Two wires feed a sealed navigation lamp through its plastic back wall. Spray and hose water reach the outside of that wall.

What is needed:
- a seal for a round-ended opening, 6.8 x 3.2 mm, in a wall 2 mm thick;
- passage for two wires, 1.3 mm over their insulation and 3.6 mm apart, along the opening's length;
- fitting from the outside by thumb, with a positive stop;
- no more than 3.5 mm beyond the wall's inner face, where the circuit board lies.

The wires are soldered inside and hardly move. Plan for 30,000 a year.

A push-in plug of silicone seals wires and wall at once, with no screw or glue. It is compression moulded and parted at the flange.

The body follows the opening but is 0.2 mm larger on each side: 7.2 x 3.6 mm. It is 3 mm long, so it passes the 2 mm wall by a millimetre and still leaves 2.5 mm to the board. A small chamfer on that end starts it in the opening.

Outside, a flange of 8.4 x 4.8 x 1 mm overlaps the wall by 0.8 mm all round, and is the stop for the thumb.

The two holes are 1.17 mm, nine tenths of the wire. Silicone stretches over the insulation, and the squeezed body presses it tighter. There is 1.2 mm of rubber between each hole and the body's long sides.

The part in FreeCAD (millimetres):

```python
"""Lamp bung. Seals the lamp's two wires in the carrier's wall; drawn at its free size."""

import FreeCAD as App
import Part
from FreeCAD import Vector

LEAD_GRIP = 0.9
LAMP_WIRE_D = 1.3
CARRIER_WALL = 2
BUNG_GRIP = 0.2
LAMP_WIRE_PITCH = 3.6
BUNG_W = 3.2
BUNG_FLANGE = 0.8


def slot(pitch, width):
    x, r = pitch / 2, width / 2
    return Part.Face(Part.Wire([
        Part.LineSegment(Vector(-x, -r, 0), Vector(x, -r, 0)).toShape(),
        Part.Arc(Vector(x, -r, 0), Vector(x + r, 0, 0), Vector(x, r, 0)).toShape(),
        Part.LineSegment(Vector(x, r, 0), Vector(-x, r, 0)).toShape(),
        Part.Arc(Vector(-x, r, 0), Vector(-x - r, 0, 0), Vector(-x, -r, 0)).toShape(),
    ]))


height = CARRIER_WALL + 1
bung = slot(LAMP_WIRE_PITCH, BUNG_W + 2 * BUNG_GRIP).extrude(Vector(0, 0, height))
bung = bung.makeChamfer(0.3, [e for e in bung.Edges if e.CenterOfMass.z > height - 0.01])
flange = slot(LAMP_WIRE_PITCH, BUNG_W + 2 * BUNG_FLANGE).extrude(Vector(0, 0, -1))
bung = bung.fuse(flange).removeSplitter()
for x in (-LAMP_WIRE_PITCH / 2, LAMP_WIRE_PITCH / 2):
    bung = bung.cut(Part.makeCylinder(LEAD_GRIP * LAMP_WIRE_D / 2, height + 3, Vector(x, 0, -2)))

result = bung
Part.show(result)
```
